A robot coupling holds its tool with balls carried in a hollow steel post, and this part closes the post's outer end against weld spatter and water. Taking the post's end face as datum, the bore is 25 mm with a 0.5 mm lead-in and the face is 32 mm across. Inside, a moving rod comes up to 6 mm below the face; outside, when coupled, the floor of a 36.1 mm pocket lies 4 mm above it. The post enters that pocket at every change, up to about 1.5 mm off centre at first. The bore vents past the balls, so no pressure builds up, and the part is fitted once for the life of the post. We need 600 a year.

The cap carries almost no load, but it must stay put and not rust. I turn it from 303 stainless bar, which cuts freely and needs no coating. A spigot of 25.05 mm presses into the bore with 0.05 mm of interference, so there is no thread to loosen. It is 5 mm long, which leaves 1 mm to the rod at its highest point, and a 0.5 mm chamfer starts it straight.

The head is 3 mm thick and leaves 1 mm to the pocket's floor. At 31.6 mm across it stays 0.2 mm inside the post's edge all round, so it gives the leaving tool no step to catch on. The 0.2 mm ledge of the post that is left faces the incoming tool, but it lies 2.05 mm inside the pocket's wall when centred, so at 1.5 mm off centre the tool still clears it by about 0.5 mm. A 1 mm chamfer on its rim helps the post find the pocket.

The part in CadQuery (millimetres):

```python
"""Cage cap. The post's end face lies at z = 39, with the head above it and the spigot below."""

import cadquery as cq

LEAD = 0.5  # chamfer at the spigot's foot
PRESS = 0.05
NOSE_TIP_D = 32
NOSE_TOP = 39
CAP_TOP = 42
CAP_SPIGOT = 5
CAGE_BORE = 25


def turned(profile):
    """Revolves (radius, z) corners about z."""
    return cq.Workplane("XZ").polyline(profile).close().revolve(360, (0, 0), (0, 1))


def cap_profile():
    r, spigot, foot = NOSE_TIP_D / 2 - 0.2, (CAGE_BORE + PRESS) / 2, NOSE_TOP - CAP_SPIGOT
    return [(r - 1, CAP_TOP), (r, CAP_TOP - 1), (r, NOSE_TOP), (spigot, NOSE_TOP), (spigot, foot + LEAD), (spigot - LEAD, foot)]


outside = cap_profile()
profile = outside + [(0, outside[-1][1]), (0, outside[0][1])]

result = turned(profile)
```
